Air enters the top of a vacuum cylinder through four 16 mm holes in its flat steel cover, and each hole needs a cap. Two M4 threads in the cover, 14.5 mm either side of the hole's centre, take the cap's screws. The cap holds a filter of coarse open-cell foam, 20 mm across and 3 mm thick, over the hole, and keeps falling dirt and drips off it. When the lifter lets go of a sheet, all the air comes in here on its way to a valve with an 18 mm bore, and the four caps together must not be tighter than that. The filter is changed from above. Yearly quantity: 320.

An 18 mm bore has 254 mm², so each of the four caps must pass 64 mm². Two 6.5 mm vents give 66 mm². They run in from the sides, so nothing falls straight onto the filter.

The cap is turned from S355 bar, 40 mm across and 12 mm high. From below, a 20 mm recess 3 mm deep takes the foam. Above it a 16 mm room runs up to 10.5 mm, and the 2 mm ledge between the two holds the foam's edge down on the cover. The vents lie between 3.75 and 10.25 mm high, clear of the foam and under the 1.5 mm roof. That leaves the ledge 0.75 mm thick under each vent. With room and vents 0.5 mm lower, it would be only 0.25 mm thick, and a drill could break through it.

Two 4.5 mm holes, 29 mm apart and at right angles to the vents, take M4 screws from above. A 1 mm chamfer breaks the top edge.

The model, in OpenSCAD:

```openscad
// Breather cap.

$fn = 96;

CLEAR_4 = 4.5;
CAP_D = 40;
CAP_H = 12;
CAP_CHAMFER = 1;
CAP_SCREW = 14.5;
FILTER_D = 20;
FILTER_T = 3;
CAP_ROOM_D = 16;
CAP_ROOM_H = 10.5;
CAP_VENT_D = 6.5;
CAP_VENT_Z = 7;
eps = 0.01;

CAP_SCREWS = [[0, -CAP_SCREW], [0, CAP_SCREW]];

// Holes along +z from the height z, open at the bottom.
module holes(spots, diameter, z, depth) {
    for (p = spots)
        translate([p[0], p[1], z - eps])
            cylinder(d = diameter, h = depth + eps);
}

// Holes inward from a round piece's skin.
module radial_holes(angles, diameter, radius, z, depth) {
    for (a = angles)
        rotate([0, 0, a])
            translate([radius - depth, 0, z])
                rotate([0, 90, 0])
                    cylinder(d = diameter, h = depth + eps);
}

module cap_body() {
    rotate_extrude()
        polygon([
            [0, 0],
            [CAP_D / 2, 0],
            [CAP_D / 2, CAP_H - CAP_CHAMFER],
            [CAP_D / 2 - CAP_CHAMFER, CAP_H],
            [0, CAP_H]
        ]);
}

difference() {
    cap_body();
    holes([[0, 0]], FILTER_D, 0, FILTER_T);
    holes([[0, 0]], CAP_ROOM_D, 0, CAP_ROOM_H);
    holes(CAP_SCREWS, CLEAR_4, 0, CAP_H + eps);
    radial_holes([0, 180], CAP_VENT_D, CAP_D / 2, CAP_VENT_Z, CAP_D / 2);
}
```
